- Side panel of a round white robot, with a 300 mm drive wheel behind it. One a robot, 60 a year.
- Datum: body axis and floor, y to the rear.
- Surface shared with the front and rear panels: radius 275 mm at 170 high, a 1,700 mm arc up to 251 at 454, and a hem rolled inwards below 71, ending at 53.
- Those panels end in planes 184 mm to the side of the body's middle.
- Upper panels, 3 mm thick, overlap it from 455 to 468.
- The wheel's centre is at y = 22, 150 high; its outer face is 268 mm from the middle.
- The panel must come off with the wheel on: 14 mm down, then straight out.
- Shoes and door frames knock it.

The wheel's front and rear stand out through the surface, so the panel needs an arch, and its size comes from removal. I cut it to 168 mm radius round a point at y = 16, 150 mm high. With the panel 14 mm down, the two centres are 15.2 mm apart, and 168 - 150 - 15.2 leaves nearly 3 mm to the tyre.

In front the edge drops straight to the hem, with a 12 mm corner. Behind, it follows the tyre. That leaves a rear leg only 20 mm wide at axle height, seen from the side. It is the panel's weak place, and has to be held at its foot.

The panel is vacuum-formed in 3 mm white ABS, and the arch is routed afterwards, so the tool stays a plain curved surface. At the top the wall steps in 3.6 mm, which lets the upper panels lie flush over it.

The model, in FreeCAD:

```python
"""Left skirt, drawn facing -Y: the robot's rear is at +X, so y in the brief is X here."""

import math
import FreeCAD as App
import Part
from FreeCAD import Vector

WALL = 3
SEAM = 0.5
BELLY_R, BELLY_Z, BELLY_ARC, CHEST_ARC = 275, 170, 1700, 2110
SKIRT_Z, ROLL_Z, ROLL_R = 53, 71, 22
WAIST_Z = 454
LAP_TOP, LAP_STEP = 468, 3.6  # the lower tier's lip inside the upper
SKIRT_SEAM_X = 184
ARCH_Y, ARCH_R, ARCH_CORNER = 16, 168, 12
AXLE_Z = 150


def lean(z):
    """How far the body's wall leans in at height z, in radians."""
    return math.asin((min(z, WAIST_Z) - BELLY_Z) / BELLY_ARC + max(z - WAIST_Z, 0) / CHEST_ARC)


def egg(z, inset=0):
    """(0, radius, height) of the body's outside at z, or of the point that lies inset under it."""
    a, waist = lean(z), lean(min(z, WAIST_Z))
    r = BELLY_R - BELLY_ARC * (1 - math.cos(waist)) - CHEST_ARC * (math.cos(waist) - math.cos(a))
    return Vector(0, r - inset * math.cos(a), z - inset * math.sin(a))


def flank(z0, z1, inset):
    start, end = [Vector(0, -math.sin(lean(z)), math.cos(lean(z))) for z in (z0, z1)]
    curve = Part.BSplineCurve()
    curve.interpolate(
        Points=[egg(z0 + (z1 - z0) * i / 6, inset) for i in range(7)],
        InitialTangent=start,
        FinalTangent=end,
    )
    return curve


def spun(face):
    """A body of revolution with its own seam at the back."""
    return face.revolve(Vector(0, 0, 0), Vector(0, 0, 1), 360)


def lower_body(inset):
    """The lower tier as a solid, from the rolled hem to the lap; its ends run out as cones."""
    belly_top = WAIST_Z - 4.5 - 0.3 * inset
    belly = flank(ROLL_Z, belly_top, inset)

    roll_r = ROLL_R - inset
    a = lean(ROLL_Z)
    b = a - math.radians(55)
    hem_start = egg(ROLL_Z, inset)
    center = hem_start - Vector(0, math.cos(a), math.sin(a)) * roll_r
    hem_mid, hem_end = [center + Vector(0, math.cos(t), math.sin(t)) * roll_r for t in ((a + b) / 2, b)]
    hem = Part.Arc(hem_end, hem_mid, hem_start)
    tail = hem_end + Vector(0, math.sin(b), -math.cos(b)) * 15

    lip = egg(LAP_TOP + 8, inset + LAP_STEP)
    rest = Part.makePolygon([
        egg(belly_top, inset),
        egg(WAIST_Z + 1.5 - 0.3 * inset, inset + LAP_STEP),
        lip,
        Vector(0, 0, lip.z + 50),
        Vector(0, 0, tail.z - 50),
        tail,
        hem_end,
    ])
    outline = Part.Wire([belly.toShape()] + rest.Edges + [hem.toShape()])
    return spun(Part.Face(outline))


def arch_edge(side, y):
    """The wheel arch of a side panel that faces -Y; side is 1 for the robot's left. It drops straight in front and follows the tyre behind."""
    front, drop = side * (ARCH_Y - ARCH_R), AXLE_Z - SKIRT_Z + 4
    corner_x, corner_z = front - side * ARCH_CORNER, SKIRT_Z + ARCH_CORNER
    c = ARCH_CORNER * math.sqrt(0.5)
    return [
        Part.Arc(
            Vector(corner_x, y, SKIRT_Z),
            Vector(corner_x + side * c, y, corner_z - c),
            Vector(front, y, corner_z),
        ),
        Part.LineSegment(Vector(front, y, corner_z), Vector(front, y, AXLE_Z)),
        Part.Arc(
            Vector(front, y, AXLE_Z),
            Vector(side * ARCH_Y, y, AXLE_Z + ARCH_R),
            Vector(side * (ARCH_Y + math.sqrt(ARCH_R**2 - drop**2)), y, AXLE_Z - drop),
        ),
    ]


def make_left_skirt():
    panel = Part.makeBox(600, 100, LAP_TOP - SKIRT_Z, Vector(-300, -SKIRT_SEAM_X - SEAM / 2 - 100, SKIRT_Z))
    panel = panel.common(lower_body(0)).cut(lower_body(WALL))

    arch = arch_edge(1, -300)
    start, end = arch[0].StartPoint, arch[-1].EndPoint
    below = Part.makePolygon([end, Vector(end.x, end.y, 0), Vector(start.x, start.y, 0), start])
    opening = Part.Face(Part.Wire([curve.toShape() for curve in arch] + below.Edges))
    return panel.cut(opening.extrude(Vector(0, 300, 0)))


result = make_left_skirt()
Part.show(result)
```
